- Upper half of a toy robot's head, over the top of the motor and its soldered tags.
- Datum: the joint with the lower half, on the motor's axis. Sizes are sideways, rearward, up.
- Lower half: 42.6 mm wide, from -14.5 to 17.6, rear corners rounded to 5 mm. Each side has a pad 0.8 mm thick from -6 to 7.5, up to the joint. It has four six-sided sockets, 2.4 mm across flats and 3 mm deep, at ±16, -8 and ±16, 11.
- Motor tags reach 6.7 up. They must be reachable with the shell in place.
- A separate cap closes the top. It seats at 8.4 up, covers 27.4 mm by -7.2 to 16.6, and its lip needs an opening of 22 mm by -4 to 15.4. Its screw clamps it to a boss of the lower half, 2.2 up, just as the cap meets the shell.
- A face plate 16 mm high, centred on the joint, covers the front.
- 50,000 a year. No tools for this piece.

The cap keeps this shell from lifting, but its screw clamps it to the lower half's boss and need not press on the shell. So the shell has to be located and kept from rattling. Four pegs of 2.48 mm do that, pressing into the 2.4 mm sockets. They are 2.8 mm long, so the joint closes before they touch bottom. Each hangs from the ceiling on a 3.6 mm pillar.

The shell is an ABS moulding with 1.4 mm walls, 8.4 mm high to the cap's seat. Its ceiling at 7.0 mm clears the motor's tags at 6.7, and the 22 x 19.4 mm opening gives access to them with the cap off.

The side and rear edges are rounded to 3.6 mm. The rear rounding starts at 13.9, and alone it would leave the cap no seat behind the opening, with its rear edge over 1 mm clear of the shell. So a flat land 27.4 mm wide carries the top, at 8.4 mm, back to 16.6 under the cap. Its corners are rounded to 1.5 mm, like the cap's.

The front edge stays square for the face plate. The plate bears at the joint and, as the front has 1° of draft, stands 0.14 mm off at its top. A brow 2.6 mm deep stands 0.5 mm proud above the plate. Low pads on the sides finish the look. Everything opens downward or upward, so two mould halves parted at the joint are enough.

The part in CadQuery (millimetres):

```python
"""Head shell. z counts from the axle of the robot's wheel, so the joint is at z = 61.8; the head faces -y."""

import math

import cadquery as cq

SIDES = (-1, 1)
WALL = 1.4
DRAFT = 1.0
LAND = 3.0  # a face as low as this needs no draft
GRIP = 0.08  # a peg crushes its socket's flats so far; the core pins are fitted at the tool's trial, and then repeat within 0.03
PLAY = 0.2  # running and slip fits, on the diameter
LEAD = 0.3  # lead-in chamfers
PEG_D, PILLAR_D = 2.4, 3.6  # socket of the peg, and the pillar that carries the peg
HEAD_W, HEAD_FRONT, HEAD_REAR, HEAD_JOINT, HEAD_TOP = 42.6, -14.5, 17.6, 61.8, 70.2
HEAD_EDGE_R, HEAD_REAR_R, BROW_W, BROW_H = 3.6, 5.0, 2.6, 0.5
HEAD_PAD_Y, HEAD_PAD_H, HEAD_PAD_T = (-6.0, 7.5), 3.0, 0.8
HEAD_PEGS = [(i * 16.0, y) for y in (-8.0, 11.0) for i in SIDES]
HATCH_W, HATCH_FRONT, HATCH_REAR, HATCH_R = 22.0, -4.0, 15.4, 1.0
CAP_W, CAP_FRONT, CAP_REAR, CAP_TOP, CAP_R = 27.4, -7.2, 16.6, 72.8, 1.5


def rounded_block(width, y0, y1, z0, z1, r):
    """A straight block across the middle of the head, with rounded upright edges."""
    return (
        cq.Workplane(origin=(0, (y0 + y1) / 2, z0))
        .box(width, y1 - y0, z1 - z0, centered=(True, True, False))
        .edges("|Z")
        .fillet(r)
    )


def tapered(x0, x1, y0, y1, z0, z1, angle=DRAFT):
    """The rectangle drawn from z0 to z1, narrowing toward z1."""
    return (
        cq.Workplane(origin=((x0 + x1) / 2, (y0 + y1) / 2, z0))
        .rect(abs(x1 - x0), abs(y1 - y0))
        .extrude(z1 - z0, taper=angle)
    )


def head_body(inset, z):
    """Half of the head, from its joint to z, rounded along the sides and the rear."""
    plan = (
        cq.Sketch()
        .rect(HEAD_W - 2 * inset, HEAD_REAR - HEAD_FRONT - 2 * inset)
        .vertices(">Y")
        .fillet(HEAD_REAR_R - inset)
        .reset()
    )
    return (
        cq.Workplane(origin=(0, (HEAD_FRONT + HEAD_REAR) / 2, HEAD_JOINT))
        .placeSketch(plan)
        .extrude(z - HEAD_JOINT, taper=DRAFT)
        .faces(">Z")
        .edges("not <Y")
        .fillet(HEAD_EDGE_R - inset)
    )


ceiling = HEAD_TOP - WALL
shell = head_body(0, HEAD_TOP)

# the cap's land, out over the rear rounding
shell = shell.union(rounded_block(CAP_W, CAP_FRONT, CAP_REAR, ceiling, HEAD_TOP, CAP_R))

brow = head_body(-BROW_H, HEAD_TOP + BROW_H).intersect(
    tapered(-HEAD_W, HEAD_W, HEAD_FRONT, HEAD_FRONT + BROW_W, HEAD_JOINT, CAP_TOP)
)
shell = shell.union(brow)

for i in SIDES:
    pad = tapered(
        i * (HEAD_W - WALL) / 2, i * (HEAD_W / 2 + HEAD_PAD_T), *HEAD_PAD_Y,
        HEAD_JOINT, HEAD_JOINT + HEAD_PAD_H, 3 * DRAFT,
    )
    shell = shell.union(pad)

shell = shell.cut(head_body(WALL, ceiling))
shell = shell.cut(rounded_block(HATCH_W, HATCH_FRONT, HATCH_REAR, ceiling - LEAD - PLAY, HEAD_TOP, HATCH_R))

# a drafted pillar, and a straight peg with a lead-in at its tip
peg_r = (PEG_D + GRIP) / 2
peg_tip = HEAD_JOINT - LAND + PLAY
pillar_end_r = PILLAR_D / 2 - (ceiling - HEAD_JOINT) * math.tan(math.radians(DRAFT))
pillar = (
    cq.Workplane("XZ")
    .polyline([
        (0, ceiling),
        (PILLAR_D / 2, ceiling),
        (pillar_end_r, HEAD_JOINT),
        (peg_r, HEAD_JOINT),
        (peg_r, peg_tip + LEAD),
        (peg_r - LEAD, peg_tip),
        (0, peg_tip),
    ])
    .close()
    .revolve(360, (0, 0), (0, 1))
)
for x, y in HEAD_PEGS:
    shell = shell.union(pillar.translate((x, y, 0)))

result = shell
```
